The front wall of a power box has an inspection opening, 129 mm wide and 94 mm high with 6 mm corners, for looking at the hoses and charger inside. A removable panel must close it against dirt and splashes. The wall is 1.9 mm sheet with four 3.3 mm pilot holes round the opening, on a rectangle of 147 x 112 mm. A drive housing stands 73 mm in front, so the panel must come off within that gap. It carries no load apart from knocks. Quantity: 150 a year.

With 73 mm in front and no load, a flat plate screwed to the outside is the simplest answer. It is laser-cut from 1.9 mm steel sheet and powder coated.

At 165 x 130 mm it overlaps the opening by 18 mm on every side. The screws sit in the middle of that overlap, 9 mm from the panel's edge and 9 mm from the opening. The four holes are 4.8 mm, for 4.2 mm tapping screws that cut their own thread in the wall's pilot holes, so neither piece needs a nut. The corners are rounded to 4 mm. There is no gasket, so the panel sheds splashes but isn't watertight. The gap calls for a short or angled screwdriver.

CAD program (FreeCAD, mm):

```python
"""Access panel."""

import FreeCAD as App
import Part
from FreeCAD import Vector

SHEET = 1.9
PANEL_W = 165
PANEL_H = 130
PANEL_EDGE = 9

panel = Part.makeBox(PANEL_W, PANEL_H, SHEET, Vector(-PANEL_W / 2, -PANEL_H / 2, 0))
corners = [
    e
    for e in panel.Edges
    if abs(e.Vertexes[0].Z - e.Vertexes[1].Z) > SHEET / 2
]
panel = panel.makeFillet(4, corners)

hole_x = PANEL_W / 2 - PANEL_EDGE
hole_y = PANEL_H / 2 - PANEL_EDGE
holes = [
    Part.makeCylinder(4.8 / 2, SHEET + 2, Vector(x, y, -1))
    for x in (-hole_x, hole_x)
    for y in (-hole_y, hole_y)
]

result = panel.cut(holes)
Part.show(result)
```
